A levelling rod ends at a robot's wrist in a ball joint, and the pin that ties it to the housing is to be designed. Measure from the face of the housing's lug. The lug has a 12 mm bore 10 mm deep, then an M10 thread to its far side at 34 mm. A loose spacer 4 mm long lies on the face, followed by the joint's ball, 16 mm wide with a 12 mm bore. Ball and spacer must be clamped against the lug so that only the joint swivels. The rod pulls sideways with up to 1.2 kN through the ball's middle. Access is from the ball's side only, with a spanner. The place is exposed to dust and splashes. One per robot makes 200 a year.

The pin stands out of the lug on one side only, so it bends most at the lug's face: 1200 N × 12 mm on an 11.98 mm shank gives 85 MPa. That is modest for 42CrMo4, and the 12 mm shank takes it instead of the thread.

The shank is 28 mm long: 20 through ball and spacer, and 8 into the bore. It ends 2 mm before the bore does, so the head clamps the ball before the shank can bottom. A relief 7.7 mm across and 3 mm long follows, then 16 mm of M10 thread. The thread is set with locking compound, since no nut is used.

The head is 22 mm round and 9 mm high with six flats at 19 mm for the spanner. The pin is turned, the flats are milled, and the head is painted on its outside only. The head's underside, the shank and the thread are masked and stay bare: the shank has just 0.02 mm of play in its bores, and a coat 0.05 mm thick would add 0.1 mm to its diameter. Against rust from splashes, the shank and the head's underside are greased as the pin is fitted; the thread is kept free of grease for its locking compound.

The model, in build123d:

```python
"""Wrist pin: the head's underside is z = 0, 20 mm out from the lug's face, and the shank points to -z."""

from typing import NamedTuple
from build123d import *

LEAD = 0.5  # lead-in chamfers


def level(z, out=1, at=(0, 0)):
    """A level face that looks up (1) or down (-1)."""
    return Plane((*at, z), (1, 0, 0), (0, 0, out))


def outline(corners):
    """A sketch through corners (u, v); a third number rounds that corner."""
    with BuildSketch(mode=Mode.PRIVATE) as sketch:
        Polygon(*[c[:2] for c in corners], align=None)
        for u, v, *r in corners:
            if r:
                fillet(sketch.vertices().sort_by_distance((u, v, 0))[0], r[0])
    return sketch.sketch


def slab(u0, u1, v0, v1, r=0):
    return outline([(u, v, r) if r else (u, v) for u, v in ((u0, v0), (u1, v0), (u1, v1), (u0, v1))])


def pad(sketch, plane, height, edge=0, draft=0, mode=Mode.ADD):
    """Extrudes a sketch from a plane, with draft, and rounds its far edge."""
    with BuildPart(mode=Mode.PRIVATE) as lump:
        for face in sketch.faces():
            extrude(face, amount=height, dir=(0, 0, 1), taper=draft)
        if edge:
            fillet(lump.edges().group_by(Axis.Z)[-1], edge)
    add([solid.moved(plane.location) for solid in lump.solids()], mode=mode)


def spin(profile, plane=Plane.XY, at=((0, 0),), mode=Mode.ADD):
    """Revolves corners (radius, height) about a plane's normal, at each place."""
    with BuildPart(mode=Mode.PRIVATE) as lump:
        revolve(outline(profile).moved(Plane.XZ.location), Axis.Z)
    add([lump.solid().moved(plane.location * Pos(u, v)) for u, v in at], mode=mode)


PIN_D = 12
BALL_W = 16
SPACER = (18, 4)  # between the ball and the lug: diameter and length
PIN_THREAD = 10  # M10


class Pin(NamedTuple):
    head: float
    head_h: float
    across: float  # of its flats
    flats: int
    turn: float  # of the first flat
    shank: float
    thread: float  # length of its M10, with the relief before it


PIN_RELIEF = (7.7, 3)
PIN_SHANK = PIN_D - 0.02
WRIST_PIN = Pin(22, 9, 19, 6, 0, BALL_W + SPACER[1] + 8, 19)


def pin_profile(p):
    r, m, end = PIN_SHANK / 2, PIN_THREAD / 2, -p.shank - p.thread
    return [(0, end), (m - 1, end), (m, end + 1), (m, -p.shank - PIN_RELIEF[1]), (PIN_RELIEF[0] / 2, -p.shank - PIN_RELIEF[1]), (PIN_RELIEF[0] / 2, -p.shank), (r - LEAD, -p.shank), (r, LEAD - p.shank), (r, 0),
            (p.head / 2, 0), (p.head / 2, p.head_h - 1), (p.head / 2 - 1, p.head_h), (0, p.head_h)]


def cut_flats(across, count, z0, z1):
    for k in range(count):
        pad(slab(across / 2, across, -across, across).rotate(Axis.Z, 360 * k / count), level(z0), z1 - z0, mode=Mode.SUBTRACT)


p = WRIST_PIN

with BuildPart() as pin:
    spin(pin_profile(p))
    cut_flats(p.across, p.flats, 0, p.head_h)

result = pin.part
```
